Please design the holder for two strip fuses in a 24 V battery pack, 10,000 a year. The fuses are 0.7 thick with M5 holes 30 apart, and they share the middle terminal, one lying on the other. Each carries 35 A and the middle terminal 70 A, for minutes. Datum: the middle terminal's axis, at the tops of the two posts the holder stands on; x right, y rear. The posts take 4.2 mm screws at (-12, ±15). The terminals are bought M5 studs, 12 long above an 11 mm collar, with a neck and an 8 mm hexagon in the 6 mm below it. Lugs arrive from the left, with barrels 5.5 thick at the ends and 6.8 in the middle, and reach 19 and 20.5 from the terminals' axes. Their leads are 5.5 thick at the ends and 6.5 in the middle. There is room for 34 to the left, 19 to the right and 44 either way along y. A flat lid, cut to suit, must cover all live metal. V-0.

Hot fuses and tight nuts would make a soft plastic creep, so the base is glass-filled PBT, V-0, and it is moulded round the studs. The hexagon stops each stud from turning and the neck from pulling out. Fuse and lug are clamped against the steel collar, with no plastic in the joint.

Two collars stand at 10 mm. The rear one stands at 10.7, because the rear fuse lies on the front one at the shared stud and would otherwise be bent.

Round them is a tray, 42 x 84 at the rim and 25 high with 2 mm walls, so the tallest stud ends 2.3 mm under the lid. Three notches in the left wall, each 1 mm wider than its lead at the rim, let the leads in from above, and the lid closes their tops. Over each lead a gap 7 to 9 mm high stays open, too narrow for a finger but not for a thin tool. Two posts take the lid's screws. They are cored from below, as the studs' bosses are filled by steel, to keep the plastic even.

CAD program (build123d, mm):

```python
"""Fuse base. Moulded round its three studs. The two fuses share the middle one, the rear fuse lying on the front one."""

from math import radians, tan
from build123d import *

UP = (Align.CENTER, Align.CENTER, Align.MIN)
DOWN = (Align.CENTER, Align.CENTER, Align.MAX)
FLIP = Rot(0, 180, 0)
SIDES = (-1, 1)
DRAFT, RIB_DRAFT = 3, 0.6
SCREW_HOLE = 4.6
BASE, BASE_MID, BASE_H, BASE_T, BASE_R = (42, 84), -9, 25, 2, 5  # its outline at the rim
FUSE_PITCH, FUSE_T = 30, 0.7  # strip fuse 30, M5 studs
STUD_D, STUD_LONG, STUD_HEX, STUD_BODY, COLLAR_D, COLLAR_T, COLLAR_Z, STUD_BOSS = 5, 12, 8, 6, 11, 1.5, 10, 13
STUDS = [(0, -FUSE_PITCH, COLLAR_Z), (0, 0, COLLAR_Z), (0, FUSE_PITCH, COLLAR_Z + FUSE_T)]  # front string, output, rear string
BASE_SCREWS, COVER_SCREWS = ([(x, s * FUSE_PITCH / 2) for s in SIDES] for x in (-12, -21.5))
COVER_PILOT = 2.4
COVER_POST = 6.5
BRANCH_D, OUTPUT_D = 5.5, 6.5


def peg(d, height):
    """A drafted boss or core pin that hangs from z = 0, where it is d across."""
    with BuildPart() as body:
        Cone(d / 2 - height * tan(radians(RIB_DRAFT)), d / 2, height, align=DOWN)
    return body.part


def blade(x, y, height):
    """A drafted rib or pocket that hangs from z = 0, where it is x by y."""
    with BuildPart() as body:
        with BuildSketch():
            Rectangle(x, y)
        extrude(amount=-height, taper=RIB_DRAFT)
    return body.part


def tray(inset=0):
    """The fuse base as a solid, `inset` under its skin."""
    with BuildPart() as body:
        with BuildSketch(Plane.XY.offset(BASE_H)):
            with Locations((BASE_MID, 0)):
                RectangleRounded(BASE[0] - 2 * inset, BASE[1] - 2 * inset, BASE_R - inset)
        extrude(amount=inset - BASE_H, taper=DRAFT)
    return body.part


def post_cores():
    with BuildPart() as cores:
        with Locations([Pos(x, y, 0) * FLIP for x, y in COVER_SCREWS]):
            add(peg(COVER_POST / 2, BASE_H / 2))
    return cores.part


def make_stud():
    """The joint is clamped against the collar's face, z = 0, so no plastic lies in it."""
    with BuildPart() as stud:
        Cylinder(STUD_D / 2, STUD_LONG, align=UP)
        chamfer(stud.faces().sort_by(Axis.Z)[-1].edges(), 0.6)
        Cylinder(COLLAR_D / 2, COLLAR_T, align=DOWN)
        Cylinder(STUD_HEX / 2 - 1, COLLAR_T + STUD_BODY, align=DOWN)
        with BuildSketch(Plane.XY.offset(-COLLAR_T - STUD_BODY)):  # the hexagon holds against turning, the neck over it against pulling
            RegularPolygon(STUD_HEX / 2, 6, major_radius=False)
        extrude(amount=STUD_BODY - 2)
    return stud.part


with BuildPart() as base:
    add(tray())
    add(tray(BASE_T), mode=Mode.SUBTRACT)
    for (x, y, z), d in zip(STUDS, (BRANCH_D, OUTPUT_D, BRANCH_D)):
        with Locations(Pos(x, y, BASE_T) * FLIP):
            add(peg(STUD_BOSS, z - COLLAR_T - BASE_T))
        with Locations((BASE_MID - BASE[0] / 2 + BASE_T, y, BASE_H)):  # a notch for the lead
            add(blade(3 * BASE_T, d + 1, BASE_H - z - FUSE_T), mode=Mode.SUBTRACT)
    with Locations(STUDS):
        add(make_stud(), mode=Mode.SUBTRACT)
    with Locations([Pos(x, y, BASE_T) * FLIP for x, y in COVER_SCREWS]):
        add(peg(COVER_POST, BASE_H - BASE_T))
    with Locations([(x, y, BASE_H) for x, y in COVER_SCREWS]):
        add(peg(COVER_PILOT, BASE_H / 2 - BASE_T), mode=Mode.SUBTRACT)
    add(post_cores(), mode=Mode.SUBTRACT)
    with Locations(BASE_SCREWS):
        Cylinder(SCREW_HOLE / 2, BASE_T, align=UP, mode=Mode.SUBTRACT)

result = base.part
```
